This piece sets the dose in a repeating pipette. It turns with the dial and decides how early a sprung pawl swings out to a rack. Heights are from the shelf it stands on.

- Shelf: 2 mm thick, hole 8.3 mm.
- Pawl carrier: 17.7 mm across, slides inside. Its underside rests at 10.5 mm and must stop at 2.0 mm on every stroke.
- Pawl: 1.9 mm thick, pressing outward. Swung out, its edge goes from 12 to 3.5 mm.
- Five settings, 30° apart, drive the rack 1, 2, 3, 4 or 5 mm. The pawl needs 1.8 mm of descent between release and tooth.
- Return spring: 6.4 mm outside, 5 mm inside, up to 13 N, standing inside on the axis.
- Rack: tooth tips 11 mm from the axis.
- Dial: tapered key 3.4 mm wide, reaching 4.6 mm down from 69.6 mm. Seen from above, it stands 90° counterclockwise from the rack at the 1 mm setting, and larger doses turn it further that way.
- Thumb load 35 N at the stop.
- 20,000 a year.

The pawl has to be held in at rest and let out at a chosen height, so I make a long cup with openings low in its wall. The upper edge of each opening is the release point. Every stroke ends with the pawl at 3.5 mm; add the dose and the 1.8 mm to the tooth, and the edges lie at 6.3, 7.3, 8.3, 9.3 and 10.3 mm.

The edges are bevelled, so that the returning pawl rides back in on its ramp.

Acetal slides well against pawl, shelf and carrier. The recesses open toward the floor end, so a stepped insert in the mould forms them without side slides. The bore starts at 18 mm and widens upward by its draft; with a 1.2 mm wall the cup still clears the rack.

A 2 mm floor is the carrier's stop. Below it an 8 mm journal turns in the shelf, and a small hollow post centres the return spring. A tapered keyway in the rim takes the dial's key.

CAD program (build123d, mm):

```python
"""Dose cam. The return spring holds it down on the shelf, in which its journal turns."""

from math import asin, atan2, cos, degrees, hypot, radians, sin, tan
from build123d import *

DRAFT = 0.55  # degrees
PLAY, JOURNAL_PLAY = 0.2, 0.3  # moulded slides, a side; moulded journals, across and endwise
PITCH = 1.0
SETTINGS = 5
INDEX = 30
STROKE = 8.5  # of the button
TURN = INDEX * (SETTINGS - 1)
FLANGE_Z = 114
LEDGE = 5.5
TRAY = 169
SHELF = 108
SHELF_T = 2
JOURNAL_D = 8
COVER_H = 11.8
COVER_T = 1.4
DIAL_H = 8.2
DIAL_T = 1.6
CAM_R, CAM_WALL, CAM_FLOOR, KEY_W, EDGE_BREAK = 9, 1.2, 2, 3.4, 0.5
PAWL_X = 5.2
PAWL_Z = 26
PAWL_L = 24.5
PAWL_T = 1.9
PAWL_RAMP = 30
RELEASE = 1.8  # from a recess's edge down to its tooth: midway between missing it and catching the next
RACK_X = 14
RACK_T = 3
TOOTH_H = 0.6


def polar(length, angle):
    return Vector(length * cos(radians(angle)), length * sin(radians(angle)))


BODY_Z = FLANGE_Z - LEDGE
CAM_Z = BODY_Z + SHELF
CARRIER_Z = CAM_Z + CAM_FLOOR + STROKE
COVER_Z = BODY_Z + TRAY
DIAL_Z = COVER_Z + COVER_H - COVER_T - PLAY - DIAL_H
CAM_L = DIAL_Z + DIAL_H - DIAL_T - JOURNAL_PLAY - CAM_Z
LAST_TOOTH = CARRIER_Z + PAWL_Z - PAWL_L - STROKE  # where every stroke leaves the pawl's edge
PAWL_REACH = RACK_X - RACK_T + TOOTH_H - PAWL_X
PAWL_REST_X = (CAM_R**2 - (PAWL_T / 2) ** 2) ** 0.5 + (CARRIER_Z - CAM_Z) * tan(radians(DRAFT)) - 0.05
FOLD = degrees(atan2(PAWL_REACH, PAWL_L) - asin((PAWL_REST_X - PAWL_X) / hypot(PAWL_REACH, PAWL_L)))


def turned(points, arc=360, middle=0):
    """A profile of (radius, z) turned about z."""
    with BuildPart() as solid:
        with BuildSketch(Plane.XZ.rotated((0, 0, middle - arc / 2 if arc < 360 else middle))):
            Polygon(*points, align=None)
        revolve(axis=Axis.Z, revolution_arc=arc)
    return solid.part


def slope(length):
    return length * tan(radians(DRAFT))


def cam_key(play=0):
    """The dial's tapered key, from its root; with play, the cam's keyway"""
    with BuildPart() as key:
        with BuildSketch(), Locations((0, CAM_R + 1)):
            Rectangle(KEY_W + play, 2.8 + 4 * play)
        extrude(amount=-4.6 - 2 * play, taper=4)
    return key.part


def cam_recesses():
    """Each setting lets the pawl out one tooth earlier; the edges are broken to lie on its ramp."""
    with BuildPart() as recesses:
        for k in range(SETTINGS):
            edge = LAST_TOOTH + (k + 1) * PITCH + RELEASE - CAM_Z
            add(turned([(CAM_R - 0.9, 0), (CAM_R + 2, 0), (CAM_R + 2, edge), (CAM_R + EDGE_BREAK, edge), (CAM_R - 0.15, edge + (EDGE_BREAK + 0.15) * tan(radians(PAWL_RAMP + FOLD / 2)))], INDEX * (SETTINGS - k), -INDEX * (SETTINGS - 1 + k) / 2))
        with BuildSketch():  # the opening's two sides lean
            Polygon((0, 0), *[polar(4 * CAM_R, angle) for angle in (-TURN - INDEX / 2, -TURN / 2, INDEX / 2)], align=None)
        extrude(amount=edge + 1, taper=3, mode=Mode.INTERSECT)
    return recesses.part


def cam_keyway():
    return Pos(Z=CAM_L) * cam_key(0.15)


top, journal = CAM_R + slope(CAM_L - CAM_FLOOR), JOURNAL_D / 2
with BuildPart() as cam:
    add(turned([(0, CAM_FLOOR + 4.5), (1, CAM_FLOOR + 4.5), (1.1, 0), (journal - 1.5, 0), (journal - 1.4, -SHELF_T), (journal - 0.5, -SHELF_T), (journal, 0.5 - SHELF_T), (journal, 0),
                (CAM_R + CAM_WALL, 0), (top + CAM_WALL + 0.02, CAM_L), (top, CAM_L), (CAM_R, CAM_FLOOR), (2.35, CAM_FLOOR), (2.25, CAM_FLOOR + 5), (1.5, CAM_FLOOR + 6), (0, CAM_FLOOR + 6)]))
    add([cam_recesses(), cam_keyway()], mode=Mode.SUBTRACT)

result = cam.part
```
